Please design the folding leg for one side of a half table tennis table. It stands on the floor and carries the table at two pivots on one level axis, 725 mm above the floor and 920 mm apart. Each pivot is an 8 mm steel sleeve with 21 mm of free width for the leg. Above the axis there is 17.5 mm to a bracket, and outward 15.5 mm to a rail; the leg's top end, with a plug whose head is 1.5 mm thick, must swing past both.

The leg folds 90° inward. An identical one comes to meet it from a pivot axis 1,456 mm away, and folded it may reach 11 mm below the axis. A clip with 25 mm long jaws then grips one upright, centred 590 mm from the axis. A brace is held to each upright by a 6 mm rivet, 238 mm below the axis. Loads: 900 N down on one upright, or 100 N sideways at the foot of each. Indoor use, 20,000 a year.

One U of square tube does the job: two uprights and a floor run, with no welded corners. The 21 mm at the pivots and the 11 mm below the folded axis both point to 20 mm tube. With a 1.2 mm wall in S235, the sideways load gives 100 x 487 = 48.7 Nm at the brace rivet, or 97 MPa.

The tube is bent on a mandrel to a 90 mm centreline radius. The bends start 625 mm from the axis, so the clip still grips straight tube. The folded leg reaches 725 mm, 3 mm short of the middle, so two legs clear each other by 6 mm.

The top ends 9.5 mm above the axis. With the plug on, its corner swings at 14.9 mm, inside the rail's 15.5. After bending, both uprights are cross-drilled in one jig so that the pivots line up: 8.3 mm for the sleeves and 6.4 mm for the rivets. The leg is powder coated.

The model, in CadQuery:

```python
"""Leg."""

import cadquery as cq

TUBE_R = 2
TUBE_WALL = 1.2
TUBE = 20
LEG_SPAN = 920
LEG_R = 90
PIVOT_Z = 725
LEG_TOP = 9.5
PIN_HOLE = 6.4
SLEEVE_HOLE = 8.3
BRACE_DROP = 238
FOOT = (0, -BRACE_DROP)


def tube_section(width, height, wall):
    bore = (
        cq.Sketch()
        .rect(width - 2 * wall, height - 2 * wall)
        .vertices()
        .fillet(TUBE_R - wall)
        .reset()
    )
    return (
        cq.Sketch()
        .rect(width, height)
        .vertices()
        .fillet(TUBE_R)
        .reset()
        .face(bore, mode="s")
    )


run, floor = LEG_SPAN / 2, TUBE / 2 - PIVOT_Z
path = (
    cq.Workplane("XZ")
    .moveTo(-run, LEG_TOP)
    .lineTo(-run, floor + LEG_R)
    .tangentArcPoint((-run + LEG_R, floor), relative=False)
    .lineTo(run - LEG_R, floor)
    .tangentArcPoint((run, floor + LEG_R), relative=False)
    .lineTo(run, LEG_TOP)
)
holes = (
    cq.Workplane("YZ")
    .circle(SLEEVE_HOLE / 2)
    .moveTo(*FOOT)
    .circle(PIN_HOLE / 2)
    .extrude(LEG_SPAN, both=True)
)
leg = (
    cq.Workplane("XY", origin=(-run, 0, LEG_TOP))
    .placeSketch(tube_section(TUBE, TUBE, TUBE_WALL))
    .sweep(path)
    .cut(holes)
)

result = leg
```
